This sprocket turns the digging shaft of a garden tiller and will wear, so it must come off its shaft.

- Chain: ANSI 50, pitch 15.875 mm, rollers 10.16 mm, 9.5 mm between the inner plates.
- The driving sprocket has 10 teeth; the shaft must turn 1.5 times slower.
- Shaft: a hardened hexagon, 27 mm across flats. Loose spacers of 38 mm outside diameter stand against both faces and locate the sprocket sideways.
- Torque: 210 Nm at 200 rpm, with shocks from stones.
- Runs in grease, in a closed case.
- 6,000 a year.

Ten teeth driving and a 1.5 reduction give 15 teeth, with a pitch radius of 38.2 mm. The chain then pulls 210 / 0.0382 = 5.5 kN.

The plate is 8 mm thick, which leaves 0.75 mm to the chain's inner plates on each side. It has no hub, because the spacers locate it. A hexagonal hole of 27.2 mm slips over the shaft with 0.2 mm of play and carries the torque on six flats, so a worn sprocket slides off with no weld or key to undo.

Rollers and shocks wear the teeth, so it is 16MnCr5, case-hardened and blackened. The disc is blanked, its teeth are milled and the hexagon is broached.

Three 6.6 mm holes on a 23 mm radius clamp the disc for milling. They lie just outside the 38 mm spacers and leave over 6 mm of metal below the tooth gaps.

The model, in OpenSCAD:

```openscad
// Tine sprocket.

$fn = 96;

O = [0, 0];

// ANSI 50
pitch = 15.875;
roller = 10.16;
large = 15;
t = 8;

TINE_HEX = 27;
HEX_PLAY = 0.2;
CLAMP_HOLES = [for (a = [0, 120, 240]) polar(O, 23, a)];  // the disc is held by them for milling
CLAMP_HOLE_D = 6.6;

function polar(p, r, angle) = p + r * [cos(angle), sin(angle)];

function pitch_radius(pitch, teeth) = pitch / 2 / sin(180 / teeth);

// A roller's seat, with the flank that leads into it and the one that leaves it.
function sprocket_gap(teeth, angle) =
    let (
        centre = polar(O, pitch_radius(pitch, teeth), angle),
        seat = roller / 2 + 0.1,
        wrap = 62 - 90 / teeth,
        steps = ceil($fn * 2 * wrap / 360),
        arc = [for (i = [0 : steps])
            polar(centre, seat, angle + 180 + wrap - 2 * wrap * i / steps)],
        flank = 0.36 * pitch
    )
    concat(
        [polar(arc[0], flank, angle - (90 - wrap))],
        arc,
        [polar(arc[steps], flank, angle + (90 - wrap))]
    );

// Roller seats, the first on +x, between straight flanks.
module sprocket_outline(teeth) {
    polygon([for (k = [0 : teeth - 1]) each sprocket_gap(teeth, k * 360 / teeth)]);
}

module bore() {
    circle(d = 2 * (TINE_HEX + HEX_PLAY) / sqrt(3), $fn = 6);
}

module holes() {
    for (p = CLAMP_HOLES)
        translate(p) circle(d = CLAMP_HOLE_D);
}

linear_extrude(height = t)
    difference() {
        sprocket_outline(large);
        bore();
        holes();
    }
```
